Each digit's linkage on a hand exoskeleton stands on the hand plate through this part, which swivels on the plate and holds a two-axis joint block. Datum: top of a flat 8.4 mm pad on the plate, on the swivel axis; z up, y along the digit.

- Swivel: a fixed bush, 5.3 mm in diameter and 3.6 high, under a screw head 7.6 wide and 2.2 high.
- Joint block: turns about y at z 12.95. Its end faces lie at y ±6.7, each with a felt washer squeezed to 0.8 mm. Bushes of 5.3 mm run out to y ±10.3 under 7.6 mm heads.
- A fork swings about x through the same centre, down to 50° below level; its crown's inner face is at least 13 mm from that axis.
- Load: 40 N along y at the joint block, from a snagged finger.
- Indoors, up to 50 °C.
- 100 a year.

A U with its lugs fore and aft fits this joint. It is milled from aluminium 6061-T6 and hard-anodised, as bare it would gall on the aluminium bushes.

The lugs are 2.6 mm thick: with 0.8 mm of felt that leaves 0.2 mm free under each head. They are 8.4 mm wide, which leaves 1.45 mm round the 5.5 mm eye. The floor is 3.2 mm thick on a 3.6 mm bush, so it swivels with the screw tight.

The foot is bevelled from 9.6 mm wide up to the lugs' heels at 4.8 mm height. The heel corner then lies 12.9 mm from the lift axis before rounding, inside the fork's 13 mm. At 50° the foot's own corner is the nearer one. The centre of its 1.5 mm round lies 4.2 mm out and 11.3 mm below the axis, and the corner reaches 4.2 × cos 50° + 11.3 × sin 50° + 1.5 = 12.9 mm toward the crown; the foot's flat still covers the pad. With a foot 10.4 mm wide the corner would reach 13.1 mm, 0.1 mm past the fork's 13 mm, and the fork could strike it before 50°. A square foot's corner would lie √(10.1² + 12.8²) = 16.3 mm out and stop the fork.

The weak place is the floor, with only 2.9 mm of width left beside the eye. The 40 N pulls 11.2 mm above the floor's middle and tips the yoke with 448 N mm. The rim of the screw head and the edge of the pad, 3.8 + 4.2 = 8 mm apart, hold it with 56 N each. That bends the floor at the eye with 56 × 4.2 = 235 N mm, or 235 / (2.9 × 3.2² / 6) = 47 MPa. Printed PETG yields at about 45 MPa, and at clearly less at 50 °C, so it would be too weak. Aluminium 6061-T6 yields at about 240 MPa, five times the stress. The 40 N has still to be tested on it.

CAD program (build123d, mm):

```python
"""Yoke. A U of one width, with flat faces down to its foot.

The origin is on the swivel axis at the underside of the foot, which runs 0.15 above the pad.
Milled from aluminium 6061-T6 and hard-anodised; the sizes include the coat.
"""

from build123d import *

lead_in = 0.3
eye_d = 5.5
felt_gap = 0.8
cross_l = 13.4
cross_height = 12.8
arm_t, arm_w = 2.6, 8.4  # of yoke and fork
arm_out = cross_l / 2 + felt_gap + arm_t
yoke_floor = 3.2
yoke_round = 1.5
yoke_foot, yoke_heel, yoke_seat_l, yoke_haunch = 9.6, 4.8, 8.4, 3.8  # the foot is bevelled up to each lug's heel, where a lowered fork passes; the floor takes the screw's head


def rims(part, radius):
    """The round edges of that radius."""
    return part.edges().filter_by(GeomType.CIRCLE).filter_by(lambda e: abs(e.radius - radius) < 1e-3)


with BuildPart() as yoke:
    height = cross_height + arm_w / 2
    with BuildSketch(Plane.YZ):
        inside = arm_out - arm_t
        half = [(yoke_foot / 2, 0), (arm_out, yoke_heel), (arm_out, height), (inside, height), (inside, yoke_floor + yoke_haunch), (yoke_seat_l / 2, yoke_floor)]
        side = Polygon(*half, *[(-y, z) for y, z in reversed(half)], align=None)
        fillet(side.vertices().filter_by(lambda v: v.Y < cross_height), yoke_round)
    extrude(amount=arm_w / 2, both=True)
    chamfer(yoke.faces().filter_by(Axis.X).edges().filter_by(lambda e: e.center().Z < height - lead_in), lead_in)
    # Round lugs with their eyes
    with BuildSketch(Plane.XZ):
        Rectangle(arm_w, cross_height, align=(Align.CENTER, Align.MIN))
        with Locations((0, cross_height)):
            Circle(arm_w / 2)
            Circle(eye_d / 2, mode=Mode.SUBTRACT)
    extrude(amount=arm_out, both=True, mode=Mode.INTERSECT)
    chamfer(rims(yoke, eye_d / 2).filter_by(lambda e: abs(e.arc_center.Y) > arm_out - lead_in), lead_in)
    # The swivel's eye
    with Locations(Rot(180, 0, 0)):
        CounterSinkHole(eye_d / 2, eye_d / 2 + lead_in, yoke_floor, 90)

result = yoke.part
```
